A hot aluminium bar, 25 mm in diameter and up to 550 °C, leaves a funnel and must be led to a pair of gripping rollers. Two hinged half-channels guide it; this is the lower one. Heights count from the bar line.

- Funnel throat: 44 mm bore. From its end face to the rollers there is 380 mm of room.
- A fin, 8 mm thick, is welded along the outside of the bottom and carries the part. The outside of the bottom lies 35 mm below the bar line at the entry.
- The upper half laps over this one. Its inside is a half-round of 30 mm radius with straight sides downward.
- With both halves fully closed, the half-round's centre is 2 mm above the bar line at the entry and 5 mm below it at the exit. This part's outside bottom is then 34 and 23 mm below it.
- No edge may face the nose, and the halves may not touch.
- One a year.

The nose must not find a step, so the inside is 48 mm wide, 2 mm a side more than the throat. With 2 mm sheet that makes a half-round of 26 mm outer radius, which leaves 4 mm a side inside the upper half.

The length is 358 mm, which leaves gaps at the funnel and at the rollers for the swing.

The straight walls above the half-round are 15 mm high at the entry and taper to 2 mm at the exit. The exit is where the halves come closest. Fully closed, the rim there lies 5 mm above the bar line and 26 mm out, which is 27.9 mm from the upper half's centre: 2.1 mm of clearance. Walls of 15 mm there would run into it.

One blank of DC01 sheet is laser-cut with the tapered edges and rolled to a U. It is zinc plated together with its fin, but the inside is masked, because the hot bar slides there.

The part in build123d (millimetres):

```python
"""Lower trough, drawn upside down: the outside of its bottom lies on z = 0, and it runs from the entry at x = 0 toward -x."""

from build123d import *

UPPER, LOWER = HALVES = 0, 1
TROUGH_L = 358
TROUGH_T = 2
TROUGH_R, TROUGH_LEGS = (32, 26), ((29, 29), (15, 2))  # outer radius; straight legs at entry and exit
CUT = Mode.SUBTRACT


def outline(points):
    """A closed sketch; a third number rounds that corner."""
    with BuildSketch() as shape:
        with BuildLine():
            Polyline([p[:2] for p in points], close=True)
        make_face()
        for x, y, r in [p for p in points if len(p) == 3]:
            fillet(shape.vertices().sort_by_distance((x, y, 0))[0], r)
    return shape.sketch


def slot(x, y0, y1, width):
    """A slot along y between two centres."""
    with BuildSketch() as shape:
        with Locations((x, (y0 + y1) / 2)):
            SlotCenterToCenter(y1 - y0, width, rotation=90)
    return shape.sketch


half = LOWER

r, (entry, exit_) = TROUGH_R[half], TROUGH_LEGS[half]
with BuildPart() as shell:
    with BuildSketch(Plane.YZ):
        add(slot(0, -r - 2 * entry, -r, 2 * r))
        add(slot(0, -r - 2 * entry, -r, 2 * (r - TROUGH_T)), mode=CUT)
    extrude(amount=-TROUGH_L)
    extrude(Plane.XZ * outline([(0, 1), (-TROUGH_L, 1), (-TROUGH_L, -r - exit_), (0, -r - entry)]), 2 * r, both=True, mode=Mode.INTERSECT)

result = shell.part
```
